The wiring of a robot's shoulder is joined under a removable lid, which this brief describes. People work next to it.

Positions are from the centre of the casting's round face, z outward.

- Casting face: Ø210, with six M4 threads on Ø192, every 60° from 30°.
- An earth screw stands on that face at x = 93, y = 0. It is Ø8 and 5.6 mm high with its terminal.
- A foam gasket lies on that face: outside Ø209, 4.5 mm wide, 1.5 mm thick, with an ear of 6 mm radius and a Ø7.5 hole round each screw. It must be squeezed to 1 mm, however hard the screws are tightened.
- Inside, a row of plugs runs from x = −36 to x = 45 with centres at z = 15. The wires need 25 mm of height above these centres.
- 100 N of push from a person; no sharp edges.
- Indoor use, in cardboard dust.
- 1,000 a year.

A shallow dome gives height where the plugs are, has no corners to hurt anyone and is stiff with a thin wall. I mould it in PC-ABS, 2.5 mm thick. Left sharp, its rim would be an edge of 56°, and the mouths of the screws' wells would have edges too, so both have a round of 0.5 mm. That leaves 2 mm of flat rim on the gasket.

The dome is 56 mm high. Over the outermost plug, at x = 45, its inside is 46 mm above the casting, 31 mm over the plug's centre.

The gasket's squeeze can't depend on the fitter. Under each screw a Ø7.5 foot, 1 mm tall, passes through the gasket's hole and stands on the metal. Tightening further only loads the foot, but plastic doesn't bear that without end. At an M4 screw's usual 3 N m the pull is about 3 / (0.2 × 0.004) = 3,750 N, which is 133 MPa on the foot's 28 mm², and PC-ABS yields at about 55. The foot is therefore the flange of a steel sleeve, which is pressed into the cap's floor from below. The sleeve is 4.5 mm inside, 6.5 mm outside and 4 mm long with its flange. Without the flange, its 17 mm² would press on the aluminium casting with 217 MPa, and that yields at about 180. An 8 mm washer, 0.5 mm thick, lies under each screw's head: it rests on the sleeve and holds the plastic round it.

The screws lie in wells with a 3 mm floor, so that their heads are sunk below the dome. Floor and walls meet in a round of 0.3 mm, which leaves 8.4 mm of flat for the washer. The wells open outward and have 1.5° of draft, which lets the mould part in a straight line. Its two halves meet where the rim's round is widest, 0.5 mm up. A short rib inside carries the gate, so the mark doesn't show.

The part in CadQuery (millimetres):

```python
"""Shoulder cap. z = 0 is its rim, 1 mm above the casting's face."""

import math
import cadquery as cq

R, HEIGHT, SCREWS, FIRST, INSET = 105, 56, 6, 30, 9
SHELL, CAP_FLOOR, WELL_R, WELL_WALL, DRAFT = 2.5, 3, 4.5, 2, 1.5
GASKET_GAP = 1
SLEEVE_D = 6.5  # the hole for a steel sleeve; the sleeve's flange, 7.5 wide and as tall as GASKET_GAP, is the foot under the floor
EDGE_R, FLOOR_R = 0.5, 0.3  # rounds: of the rim and the wells' mouths; of the wells' floors, so that a mouth has no corner
LUG_R = 6


def slot(r, z0, z1, length, draft=0):
    """A round-nosed block that runs outward from a screw along x, and widens upward by its draft."""
    ends = [(z, r + (z - z0) * math.tan(math.radians(draft))) for z in (z0, z1)]
    wires = [
        cq.Workplane("XY", origin=(0, 0, z))
        .moveTo(0, w)
        .threePointArc((-w, 0), (0, -w))
        .lineTo(length, -w)
        .lineTo(length, w)
        .close()
        .val()
        for z, w in ends
    ]
    return cq.Workplane(obj=cq.Solid.makeLoft(wires, True))


def cap_screws():
    return cq.Workplane("XY").polarArray(R - INSET, FIRST, 360, SCREWS)


def at_screws(part):
    return cap_screws().eachpoint(lambda loc: part.val().moved(loc))


def at_gate(part):
    return part.translate((R - INSET - LUG_R - 3, 0, -GASKET_GAP)).rotate((0, 0, 0), (0, 0, 1), FIRST)


sunk = (R ** 2 - HEIGHT ** 2) / (2 * HEIGHT)
ball = math.hypot(R, sunk)

# outside, the rim is rounded
flat, out = math.sqrt((ball - EDGE_R) ** 2 - (sunk + EDGE_R) ** 2), ball / (ball - EDGE_R)
outside = (
    cq.Workplane("XZ")
    .lineTo(flat, 0)
    .tangentArcPoint((flat * out, (sunk + EDGE_R) * out - sunk), relative=False)
    .threePointArc((0.6 * ball, 0.8 * ball - sunk), (0, HEIGHT))
    .close()
    .revolve(360, (0, 0), (0, 1))
)

# the screws lie in open wells
screw_well = slot(WELL_R, CAP_FLOOR, HEIGHT, 30, DRAFT).faces("<Z").edges("not >X").fillet(FLOOR_R)
outside = outside.cut(at_screws(screw_well))
face = outside.faces("%SPHERE").val()
outside = outside.newObject([edge for mouth in face.innerWires() for edge in mouth.Edges()]).fillet(EDGE_R)
outside = outside.cut(cap_screws().circle(SLEEVE_D / 2).extrude(2 * CAP_FLOOR, both=True))

# the room in the cap
inner = ball - SHELL
room = (
    cq.Workplane("XZ")
    .lineTo(math.sqrt(inner ** 2 - sunk ** 2), 0)
    .threePointArc((0.6 * inner, 0.8 * inner - sunk), (0, HEIGHT - SHELL))
    .close()
    .revolve(360, (0, 0), (0, 1))
)
room = room.cut(at_screws(slot(WELL_R + WELL_WALL, -1, HEIGHT, 30, DRAFT)))

# A short rib inside carries the gate.
gate_rib = at_gate(slot(SHELL / 2 + 0.2, 0, HEIGHT + 2, 4, DRAFT / 2))
pip = at_gate(cq.Workplane("XY").circle(SHELL / 2).extrude(GASKET_GAP))

result = outside.union(pip).cut(room.cut(gate_rib))
```
